Inside a hand plane, a small rocker turns the travel of a depth wheel into a finer movement of the blade. All positions are from its pivot pin.
- Pin: slotted spring pin, 3.0 to 3.05 mm across, crosswise.
- Wheel: groove 5 mm wide round an 11 mm neck, between 16 mm collars. The wheel's axis runs fore and aft, 21.2 mm below the pin; the groove's middle is 1.4 mm behind it and moves 5.5 mm forward and 3.2 mm back.
- Blade: a 2 mm plate lying at 45°, with a window 4 mm long and 10 mm wide. The window's middle is 10.5 mm from the pin, up and forward, square to the plate. The plate also swings 1.2° in its own plane.
- The way to the window is a slot 6.4 mm wide.
- 450 N at the groove, either way.
- It is fitted over the wheel's neck from above, with no hand fitting.
- Quantity: 10,000 a year.

The arms are set by the neighbours, 21.2 and 10.5 mm, so 450 N at the wheel becomes about 900 N at the blade. The long arm has to fit a 5 mm groove while leaning, so it is only 2.4 mm thick in the fork's tines and 4.3 at the pin. Where the fork joins it, 13.7 mm above the groove's middle, it is 3.3 mm thick and 6 wide, and that gives about 570 MPa. I use 42CrMo4, investment cast and hardened to 38 HRC.

The fork is open below, to drop over the neck. Its tines are 3 mm wide and 11.4 mm apart, and its crown lies above the collars.

Both working ends are round, since they roll as the yoke rocks: 4.7 mm in the groove and 3.7 in the window. The 0.3 mm of play covers casting scatter and the plate's swing, so neither end needs machining. The price is backlash.

The body is 6 mm wide for the 6.4 mm slot. Only the pivot is finished, honed to 3.1 mm.

The model, in CadQuery:

```python
"""Yoke."""

import math
import cadquery as cq

BED_ANGLE = 45
BREAKER_T = 2
WHEEL_Z = 31.5
NECK_Y = 67.5
ARM_TIP, ARM_FRONT, ARM_BACK, LUG_NECK, LUG_ROOT, GATE_W = 2.4, 3.8, 0.5, 3.2, 6.8, 4.5  # yoke
PIVOT_S = 84
PIVOT_H = -9.5
YOKE_HOLE = 3.1
YOKE_W, YOKE_HUB, YOKE_TIP, FORK_BALL, FORK_IN, FORK_OUT, FORK_RISE = 6, 8, 3.7, 4.7, 11.4, 17.4, 5  # lug and fork run as cast in window and groove


def on_bed(s, h):
    """y and z of a point of the bed."""
    a = math.radians(BED_ANGLE)
    return s * math.cos(a) - h * math.sin(a), s * math.sin(a) + h * math.cos(a)


PIVOT = on_bed(PIVOT_S, PIVOT_H)


def both_sides(half):
    return half + [(-x, y) for x, y in reversed(half)]


fork_y, fork_z = NECK_Y - PIVOT[0], WHEEL_Z - PIVOT[1]
tip = BREAKER_T / 2 - PIVOT_H
lean = math.degrees(math.atan2(fork_y, -fork_z))
arm = math.hypot(fork_y, fork_z)

hub = cq.Workplane("YZ").circle(YOKE_HUB / 2).extrude(FORK_OUT / 2, both=True)
# pad for the gate
pad = (
    cq.Workplane("YZ")
    .center(YOKE_HUB / 4, 0)
    .rect(YOKE_HUB / 2, GATE_W)
    .extrude(FORK_OUT / 2, both=True)
)
fork_arm = (
    cq.Workplane("YZ")
    .transformed(rotate=(0, 0, lean))
    .polyline([(ARM_BACK, 0), (-ARM_FRONT, 0), *both_sides([(-ARM_TIP / 2, 7 - arm), (-ARM_TIP / 2, -arm)])])
    .close()
    .extrude(FORK_OUT / 2, both=True)
)
lug = (
    cq.Workplane("YZ")
    .transformed(rotate=(0, 0, BED_ANGLE))
    .polyline(both_sides([(LUG_ROOT / 2, 0), (LUG_NECK / 2, tip - 2.5), (LUG_NECK / 2, tip)]))
    .close()
    .extrude(FORK_OUT / 2, both=True)
)
fork_ball = (
    cq.Workplane("YZ")
    .center(fork_y, fork_z)
    .circle(FORK_BALL / 2)
    .extrude(FORK_OUT / 2, both=True)
)
lug_tip = (
    cq.Workplane("YZ")
    .center(*on_bed(0, tip))
    .circle(YOKE_TIP / 2)
    .extrude(FORK_OUT / 2, both=True)
)
pivot_hole = cq.Workplane("YZ").circle(YOKE_HOLE / 2).extrude(FORK_OUT, both=True)
profile = hub.union(pad).union(fork_arm).union(lug).union(fork_ball).union(lug_tip).cut(pivot_hole)

fork_plane = cq.Workplane("XZ", origin=(0, 0, fork_z))
fork_outer = fork_plane.slot2D(FORK_OUT + 2 * FORK_RISE, FORK_OUT, 90).extrude(arm, both=True)
fork_inner = fork_plane.slot2D(FORK_IN + 2 * FORK_RISE, FORK_IN, 90).extrude(2 * arm, both=True)
front = (
    cq.Workplane("XZ")
    .rect(YOKE_W, 2 * arm)
    .extrude(arm, both=True)
    .union(fork_outer)
    .cut(fork_inner)
)

result = profile.intersect(front, clean=True)
```
